Please design the floating middle piece of a shaft coupling in a rover's wheel drive. It passes torque between two slotted ends whose axes may lie up to 0.5 mm apart.

Take the face of the gearhead's hub as zero. That hub is 22 mm across, of hard-anodised aluminium. The wheel shaft's face stands opposite at 3.3 mm; it is stainless, 15 mm across with a 9 mm bore. Each face has a slot straight across it, 5 mm wide and 4 mm deep, and the two slots stand at right angles. The gearhead's own 8 mm shaft sticks out of the hub and runs on into the wheel shaft's bore.

Torque is 3.5 N m in steady running and 7.5 N m at peak, at 12 rpm in both directions. The space is closed and can be greased. Eight a year.

Each revolution slides this piece in both slots under load, so it is phosphor bronze, which runs well against stainless and hard-anodised aluminium with grease. It is turned from bar, then a dog is milled on each end, the two at right angles.

The disc between the dogs is 2.5 mm thick. In a 3.3 mm space that leaves 0.4 mm at each face. The dogs are 4 mm high, so they enter the slots by 3.6 mm and clear the floors by 0.4. They are 4.96 mm wide, for 0.04 mm of play.

The 9 mm bore clears the 8 mm shaft by 0.5 mm all round, which is the offset asked for. The outside is 20 mm.

The wheel shaft's side is the tighter one: each flank bears over about 3.3 x 3.6 mm at a radius of 5.4 mm. At peak, 7,500 / (2 x 5.4) / 12 = 58 MPa, which the bronze carries.

The part in build123d (millimetres):

```python
"""Coupling disc. Its two greased dogs stand at right angles, and slide in the slots of the hub and of the wheel's shaft.
z = 0 is the middle of the disc, 1.65 from the face of the gearhead's hub; +z points to the wheel's shaft."""

import math
from build123d import *

SHAFT_BORE = 9
COUPLING_D = 22
DISC_D = 20
DISC_T = 2.5
DOG_W = 5
DOG_H = 4


def broken(points):
    """The corners of an outline; one with a third number is chamfered by it."""
    out = []
    for before, here, after in zip(points[-1:] + points, points, points[1:] + points[:1]):
        if len(here) == 2:
            out.append(here)
        else:
            out += [tuple(h + (o - h) * here[2] / math.dist(here[:2], other[:2]) for h, o in zip(here[:2], other)) for other in (before, after)]
    return out


def half_section(points):
    """The sketch of a turned piece, from (radius, z) corners."""
    return Plane.XZ * Face(Wire.make_polygon(broken(points)))


def slot_along_y(start, end, width):
    with BuildSketch() as slot:
        with Locations((0, (start + end) / 2)):
            SlotOverall(end - start, width, rotation=90)
    return slot.face()


def dog_slot(width=DOG_W):
    return slot_along_y(-COUPLING_D / 2 - DOG_W, COUPLING_D / 2 + DOG_W, width)


DISC_END, DOG = DISC_T / 2 + DOG_H, DOG_W - 0.04
DISC_SECTION = [(SHAFT_BORE / 2, DISC_END, 0.3), (DISC_D / 2, DISC_END, 0.5), (DISC_D / 2, -DISC_END, 0.5), (SHAFT_BORE / 2, -DISC_END, 0.3)]

with BuildPart() as disc:
    revolve(half_section(DISC_SECTION), Axis.Z)
    for side, turn in ((1, 90), (-1, 0)):
        with BuildSketch(Plane.XY.offset(side * DISC_T / 2)):
            Circle(DISC_D)
            add(dog_slot(DOG), rotation=turn, mode=Mode.SUBTRACT)
        extrude(amount=side * DOG_H, mode=Mode.SUBTRACT)

result = disc.part
```
